Single cables leave the satellite's bays through drilled 8 mm holes, and the edges must not cut their insulation.

Seven holes go through decks, five of them 20 mm thick and two 15 mm. These are lined from both faces. One more hole goes through the 7 mm wall of a round housing, 80 mm in outside diameter, and is lined from outside only; nothing may stand out inside. It takes two cables, 2.6 and 2 mm thick, whose plugs are fitted afterwards. That makes 15 parts a year, all alike.

The other cables are up to 2.6 mm thick and end in round plugs 5.5 mm in diameter, which must pass. Round each hole a circle of 12 mm is free on the surface. The part is held by adhesive and must bear vacuum; the cables load it with a few newtons.

The plug sets the bore: 6 mm lets 5.5 mm through. The hole sets the outside at 7.95 mm, with 0.05 mm for adhesive, so the wall is just under 1 mm. Turned phenolic laminate does that without a mould.

The shank is 7 mm long. That ends flush inside the housing's wall, and two of them meet in a 15 mm deck with 1 mm to spare. In the thick deck 6 mm of bare hole remains between them, but the smaller bores hold the cable off it.

A head of 10 mm diameter and 2 mm thickness stops the bush at the surface and covers the hole's edge. On the round housing its rim stands off by 0.3 mm, which the adhesive fills. The mouth and the shank's foot have 0.5 mm chamfers, one for the cable and one to start the bush in its hole. The foot's chamfer is on the outside only. Inside the round housing the two cables enter over the bore's edge there, which could cut their insulation if it were left sharp, so it is rounded by 0.3 mm; the wall at the foot's end is 0.475 mm, so nearly 0.2 mm of flat remains.

CAD program (build123d, mm):

```python
"""Cable bush. Its origin lies under its head."""

from build123d import *

LEAD_IN = 0.5
BUSH_D, BUSH_BORE, BUSH_L, BUSH_HEAD_D, BUSH_HEAD = 8, 6, 7, 10, 2  # line the longer cable holes, in a tray from both sides
BOND = 0.05
BUSH_FOOT_R = 0.3  # on the bore's edge at the foot, over which cables enter in the round housing


def half_section(*points):
    """The half section of a turned piece, from (diameter, z) corners."""
    with BuildSketch(Plane.XZ) as section:
        Polygon(*[(d / 2, z) for d, z in points], align=None)
    return section.sketch


BUSH_OUTSIDE = [(BUSH_D - BOND - 2 * LEAD_IN, -BUSH_L), (BUSH_D - BOND, LEAD_IN - BUSH_L), (BUSH_D - BOND, 0), (BUSH_HEAD_D, 0), (BUSH_HEAD_D, BUSH_HEAD)]

with BuildPart() as bush:
    revolve(half_section((BUSH_BORE, -BUSH_L), *BUSH_OUTSIDE, (BUSH_BORE + 2 * LEAD_IN, BUSH_HEAD), (BUSH_BORE, BUSH_HEAD - LEAD_IN)), Axis.Z)
    fillet(bush.edges().filter_by(GeomType.CIRCLE).group_by(Axis.Z)[0].sort_by(SortBy.RADIUS)[0], BUSH_FOOT_R)

result = bush.part
```
